A swinging lamp has a tall glass chimney that could lean and break if knocked. Something has to catch it, and also tie together the tops of the two straps that carry the lamp.
- Straps: brass, 8 mm wide and 2 thick, upright, with inner faces 58.5 mm either side of the centreline. They end 64.5 mm above the pivot axis.
- Glass: 114 mm across at its bulge, which is widest 47 to 58 mm above the axis. It is lifted out upward by hand, and weighs 210 g.
- The oil font, 113 mm across, also passes through.
- Outside, the arms of a fixed fork have their inner faces 64.5 mm from the centreline, and the lamp swings between them.
- Needed: 10,000 a year, polished, for salt air.

The ring goes outside the straps: inside them, at 2 mm thick, its opening would have a radius of 56.5 mm, too small for the glass. Their outer corners lie at √(60.5² + 4²) = 60.6 mm, and this is the ring's inside radius. It touches the corners, and the 0.13 mm left at the middle of each strap fills with braze.

Glass with a 57 mm radius then has 3.6 mm to the ring and 1.5 mm to the straps: room to lift it out, but little to lean. The font passes too.

The section is 2 x 5 mm. Two millimetres of thickness put the outside at 62.6 mm, which leaves 1.9 mm to the fork's arms.

C260 brass flat wire is rolled to a hoop and its butt seam brazed. That wastes far less than blanking a ring from sheet, and the constant section needs no other work before it is brazed to the straps and polished.

CAD program (FreeCAD, mm):

```python
"""Guard ring. z = 0 is its underside, 59.5 mm above the pivot axis, so that its top is level with the straps' ends."""

from math import sqrt
import FreeCAD as App
import Part
from FreeCAD import Vector

STRAP_T = 2
RING_T = 2
STRAP_W, STRAP_X = 8, 58.5  # width, inner face
GUARD_H = 5
GUARD_R = sqrt((STRAP_X + STRAP_T) ** 2 + (STRAP_W / 2) ** 2)  # inside, over the straps' corners

outer = Part.makeCylinder(GUARD_R + RING_T, GUARD_H)
inner = Part.makeCylinder(GUARD_R, GUARD_H)

result = outer.cut(inner)
Part.show(result)
```
